This plate carries the motor, fan wheel and housing of a 24 kg fan unit, and stands on rubber mounts. The datum is the motor's axis, with x to the right and y to the rear.

- The motor hangs below by an IEC 80 B5 flange: spigot 130 × 3.5 mm, four M10 bolts on a 165 mm circle, at 45° to the axes.
- Mounts with M8 studs stand below, at x = −210 and 180, y = −175 and 195.
- Fixed stop pins, 18 mm across, rise through the plate's level at the same x, at y = −128 and 230. They must allow 8 mm of sway. The rear pair is in place when the unit slides in from the front.
- The fan housing stands on top and is closed by the plate. It reaches from x = −265 to 204 and from y = −185 to 239. Its pegs, 6 × 1.5 mm, are at (−93, −147), (203, 17), (−18, 238) and (−264, −178).
- The unit is slung from this plate during assembly.
- 400 a year.

One flat plate serves as motor flange, housing floor and sprung base. It is laser cut from 4 mm S355, 486 × 450 mm, which puts the housing and all four mounts on a single piece. At 4 mm it holds the 3.5 mm spigot over its full length.

The bore is 130.3 mm and stays free of powder coat, as a coat would halve the 0.3 mm of play. Four 11 mm holes take the motor's bolts, and four 9 mm holes the mounts' studs.

Each stop pin has an opening 34 mm wide, which leaves 8 mm round its 18 mm. The rear two openings run out through the plate's edge, so that the unit can slide over pins that already stand there. The front pins are fitted afterwards, and their openings are closed circles.

Three 25 mm holes outside the housing take the slings. Four 6.4 mm holes receive the housing's pegs and place it for welding.

The part in OpenSCAD (millimetres):

```openscad
// Motor plate.

$fn = 96;

SHEET = 1.5;
SEAM = 0.2;  // play of a peg in its round hole
CLEAR_8 = 9;
CLEAR_10 = 11;
PEG_W = 6;
B5_SPIGOT = 130;
B5_CIRCLE = 165;
MOTOR_PLATE_X = [-276, 210];
MOTOR_PLATE_Y = [-200, 250];
MOTOR_PLATE_T = 4;
MOTOR_PLATE_R = 10;
SLING_HOLES = [[-250, 205], [135, -170], [135, 215]];
SLING_D = 25;
SCROLL_CENTRE = [12, 12];  // of the first arc
SCROLL_TONGUE = 238;  // degrees at which it starts
SCROLL_ARCS = [[190, 360 - SCROLL_TONGUE], [215, 90], [240, 90]];  // inside radius, angle
SCROLL_FLAT = 10;
SCROLL_OUTLET = 180;
FAN_RAIL_X = [-210, 180];
MOUNT_Y = [-175, 195];
MOUNT_D = 30;
SNUBBER_D = 18;
SNUBBER_GAP = 8;
MOUNT_STOP_D = 40;
SNUBBER_Y = [-128, MOUNT_Y[1] + (MOUNT_D + MOUNT_STOP_D) / 2];

function polar(r, angle) = r * [cos(angle), sin(angle)];

function ring_of(diameter, count, start = 0) =
    [for (k = [0 : count - 1]) polar(diameter / 2, start + 360 * k / count)];

// The point and heading at which each step begins, and at the end;
// path has lengths and [radius, angle] turns to the left.
function walk(here, heading, path, i = 0) = concat(
    [[here, heading]],
    i == len(path) ? []
    : is_list(path[i])
        ? let (radius = path[i][0], angle = path[i][1])
          walk(here + polar(radius, heading + 90) + polar(radius, heading + angle - 90),
               heading + angle, path, i + 1)
        : walk(here + polar(path[i], heading), heading, path, i + 1)
);

function peg_hole(t) = round(10 * (norm([PEG_W, t]) + SEAM)) / 10;

MOUNTS = [for (x = FAN_RAIL_X, y = MOUNT_Y) [x, y]];
SNUBBERS = [for (y = SNUBBER_Y, x = FAN_RAIL_X) [x, y]];
MOTOR_BOLTS = ring_of(B5_CIRCLE, 4, 45);
SCROLL_PATH = [SCROLL_ARCS[0], SCROLL_FLAT, SCROLL_ARCS[1], SCROLL_FLAT, SCROLL_ARCS[2], SCROLL_OUTLET];
SCROLL_START = SCROLL_CENTRE + polar(SCROLL_ARCS[0][0], SCROLL_TONGUE);
SCROLL_MARKS = walk(SCROLL_START, SCROLL_TONGUE + 90, SCROLL_PATH);
// Half a flat's length before each arc and before the outlet's end,
// in the middle of the housing sheet's thickness
SCROLL_PEGS = [for (i = [0 : 2 : len(SCROLL_MARKS) - 1])
    let (end = SCROLL_MARKS[i][0], way = SCROLL_MARKS[i][1])
    end - polar(SCROLL_FLAT / 2, way) + polar(SHEET / 2, way - 90)];

// Holes through the sheet at these points.
module drill(points, d) {
    for (p = points)
        translate(p) circle(d = d);
}

module blank() {
    offset(r = MOTOR_PLATE_R) offset(delta = -MOTOR_PLATE_R)
        translate([MOTOR_PLATE_X[0], MOTOR_PLATE_Y[0]])
            square([MOTOR_PLATE_X[1] - MOTOR_PLATE_X[0], MOTOR_PLATE_Y[1] - MOTOR_PLATE_Y[0]]);
}

linear_extrude(MOTOR_PLATE_T)
    difference() {
        blank();
        drill(SNUBBERS, SNUBBER_D + 2 * SNUBBER_GAP);
        // open to the rear, to slide over those snubbers
        for (x = FAN_RAIL_X)
            translate([x - SNUBBER_D / 2 - SNUBBER_GAP, SNUBBER_Y[1]])
                square([SNUBBER_D + 2 * SNUBBER_GAP, MOUNT_STOP_D]);
        drill([[0, 0]], B5_SPIGOT + 0.3, $fn = 192);  // IEC 80 B5; masked against the powder coat
        drill(MOTOR_BOLTS, CLEAR_10);
        drill(MOUNTS, CLEAR_8);
        drill(SLING_HOLES, SLING_D);
        drill(SCROLL_PEGS, peg_hole(SHEET));
    }
```
